A drone's arm folds sideways at a hinge that a hand-turned sleeve locks. Design the fixed half.

Datum: the joint face, x = 0, on the arm's axis; x points outward, y to the side.
- Arm tube: 40 mm outside, ending at x = −29, to be bonded.
- Moving half: a tongue 12 mm thick on a 5 × 24 mm vertical pin at y = 20, with 7 mm radius round the pin. It folds 130°. Open, its face meets x = 0; above and below the tongue, from y = 7.5 outward, it is cut back to x = 7.6 or more, with a 5.2 mm radius in the inner corner, as room for the fixed half's ears.
- Lock sleeve: bore 53.2 mm, with a rear lip of 47.2 mm bore that pulls against a shoulder at x = −22. Unlocked, it slides back until the lip's end is at x = −75, and must stop there.
- An O-ring, 44.5 × 1.5 mm, brakes the sleeve.
- Leads of 4.6, 4.6 and 3 mm pass through and bend when folded.
- Load: 150 N upward at x = 373.5. Grit and spray. 2,000 a year.

At the joint the lift makes 150 × 373.5 mm = 56 N m, and most surfaces are round about one axis. So the fork is turned from 7075 bar, and only its knuckle and slot are milled. It is anodised, since the sleeve slides on it.

The 53 mm head ends at the shoulder; behind it a 47 mm shank runs to x = −84. The tube is bonded over 55 mm in a 40.1 mm bore. Two M3 screws at x = −78 also enter the tube, and their heads stop the sleeve. The O-ring's groove is 44.8 mm across, at x = −24.5, under the locked sleeve's lip.

A 12.1 mm slot takes the tongue. The pin sits beside the cable bore, in 5.03 mm holes with retaining compound, a slip fit that leaves the ears unstressed. Inside, the bore narrows from 37 to a 28 mm throat by a bevel, so the leads bend over a slope.

The model, in CadQuery:

```python
"""Hinge fork."""

import math
import cadquery as cq

EDGE = 0.5  # lead-in chamfers
LUG_FILLET = 5.2
INNER_D = 40
PIVOT_Y = 20
HEAD_D, HEAD_L, SHANK_D, FORK_L, FORK_SEAT, CABLE_BORE, GLUE_GAP = 53, 22, 47, 84, 29, 30, 0.1
KNUCKLE_R, TONGUE_T, TONGUE_PLAY, FORK_SLOT_L = 7, 12, 0.1, 18.5
PIN_L = 24
PIN_SEAT = 5.03
PIN_SPOT_D = 6
THROAT_D = 28
FORK_ROOM_D = 37
RING_X, RING_GROOVE_D, RING_GROOVE_W, STOP_SCREW_X = -24.5, 44.8, 2, -78
FORK_OUTSIDE = [(SHANK_D - 2 * EDGE, -FORK_L), (SHANK_D, EDGE - FORK_L), (SHANK_D, -HEAD_L), (HEAD_D - 2 * EDGE, -HEAD_L),
                (HEAD_D, EDGE - HEAD_L), (HEAD_D, KNUCKLE_R + EDGE)]
FORK_INSIDE = [(INNER_D + GLUE_GAP + 2 * EDGE, -FORK_L), (INNER_D + GLUE_GAP, EDGE - FORK_L), (INNER_D + GLUE_GAP, -FORK_SEAT),
               (FORK_ROOM_D, -FORK_SEAT), (FORK_ROOM_D, -10), (THROAT_D, -3), (THROAT_D, -1), (CABLE_BORE, 0), (CABLE_BORE, KNUCKLE_R + EDGE)]


def round_piece(outside, inside):
    """A round piece along x, from its diameters and stations."""
    points = [(s, d / 2) for d, s in [*outside, *inside[::-1]]]
    return cq.Workplane("XY").polyline(points).close().revolve(360, (0, 0, 0), (1, 0, 0))


def hole(at, d, depth):
    return cq.Workplane("XY", origin=at).circle(d / 2).extrude(depth)


def knuckle():
    """The hinge half from above: its end face with the round knuckle on it."""
    side = PIVOT_Y + KNUCKLE_R
    back = -FORK_L - 10
    reach = KNUCKLE_R + LUG_FILLET
    drop = math.sqrt(reach**2 - LUG_FILLET**2)
    share = KNUCKLE_R / reach
    return (
        cq.Workplane("XY")
        .moveTo(back, -side)
        .lineTo(0, -side)
        .lineTo(0, PIVOT_Y - drop)
        .tangentArcPoint((share * LUG_FILLET, PIVOT_Y - share * drop), relative=False)
        .threePointArc((KNUCKLE_R, PIVOT_Y), (0, side))
        .lineTo(back, side)
        .close()
        .extrude(HEAD_D, both=True)
    )


def fork_slot():
    return (
        cq.Workplane("XZ")
        .center((HEAD_L - FORK_SLOT_L) / 2, 0)
        .rect(HEAD_L + FORK_SLOT_L, TONGUE_T + TONGUE_PLAY)
        .extrude(-HEAD_D)
        .edges("|Y")
        .fillet(LUG_FILLET)
    )


groove = (RING_X - RING_GROOVE_W / 2, RING_X + RING_GROOVE_W / 2)

result = (
    round_piece(FORK_OUTSIDE, FORK_INSIDE)
    .cut(round_piece([(HEAD_D, x) for x in groove], [(RING_GROOVE_D, x) for x in groove]))
    .intersect(knuckle())
    .cut(fork_slot())
    .cut(hole((0, PIVOT_Y, -HEAD_D / 2), PIN_SEAT, HEAD_D))
    .cut(hole((0, PIVOT_Y, PIN_L / 2), PIN_SPOT_D, HEAD_D))
    .cut(hole((STOP_SCREW_X, 0, -HEAD_D / 2), 3, HEAD_D))
)
```
